- Keeps the outer ring of a needle bearing in place, deep in a bore of a robot's wrist housing.
- Datum: the housing's rear face, depths forward.
- The needle bearing's outer ring, Ø26, is a press fit between 112 and 128 mm, against a shoulder. It has to be pushed home from the rear.
- The bore behind it is 26.5 mm down to a depth of 111.5 mm, where the ring's 25.98 mm seat begins.
- At 27 mm lies the floor of a wider seat. A shim of 22 mm bore rests there under a bearing pair, and must lie on that floor alone.
- A shaft with a Ø19 spacer turns inside.
- The part stands still, in oil. After assembly it carries no steady load.
- 3,000 a year.

The bearing ring sits 112 mm down a bore, out of reach of a retaining ring or screws. A plain tube solves both needs: it pushes the ring home during assembly and then stays behind it as a stop.

It is 84.8 mm long in a space of 85 mm. The 0.2 mm left over makes sure that the shim and the bearing pair rest on the housing's floor and not on this tube, which would spoil the shim's setting.

The outside is 26 mm, so it slides in the 26.5 mm bore, and its end face, 0.8 mm wide between the chamfers, bears on the press-fitted ring. The 22 mm bore clears the turning spacer by 1.5 mm all round and leaves a 2 mm wall.

Its last 0.5 mm enters the ring's 25.98 mm seat, so its edges have 0.6 mm chamfers. At the seat's mouth the tube is then 25.8 mm across, which is 0.18 mm under the seat, or 0.1 mm if the drawn tube is 0.08 mm oversize. Behind a 0.3 mm chamfer, 0.2 mm of it would grip there by 0.02 mm, as the ring does over its 16 mm. That would add 0.2 / 16, or about 1%, to the force that presses the ring in, and about 6% with the oversize tube. Both would still get home, but the larger chamfer spares the tube this grip, and is turned in the same cut.

With so little load mild steel is enough. Drawn tube has the wall already, and only the ends are faced to length and chamfered.

CAD program (CadQuery, mm):

```python
"""Side sleeve. z = 0 is its front end, 112 mm deep in the housing, and z runs towards the housing's rear face."""

import cadquery as cq

FOREARM_L = 795
BEARINGS = {"NK18": (15, 26, 16), "7002DB": (15, 32, 18)}
SHIM = 0.5  # as drawn; each is picked from 0.3 to 0.7 in steps of 0.02, to set one bevel gear's mounting distance or a pair of bearings' preload
WRIST_X = 625
WRIST_BACK = WRIST_X - FOREARM_L
SIDE_BEARING_DEPTH = 8.5
SIDE_HEAD_X = 42

SIDE_BEARING_Z, NEEDLES_END = -WRIST_BACK - SIDE_BEARING_DEPTH - BEARINGS["7002DB"][2], SIDE_HEAD_X + BEARINGS["NK18"][2]
SPACERS = {  # bore, outside, length
    "Side sleeve": (22, 26, SIDE_BEARING_Z - NEEDLES_END - SHIM - 0.2),
}


def ring(inside, outside, length, edge=0.3):
    return (
        cq.Workplane("XY")
        .circle(outside / 2)
        .circle(inside / 2)
        .extrude(length)
        .edges("%CIRCLE")
        .chamfer(edge)
    )


result = ring(*SPACERS["Side sleeve"], 0.6)  # chamfers that keep its front end clear of the needle bearing's seat
```
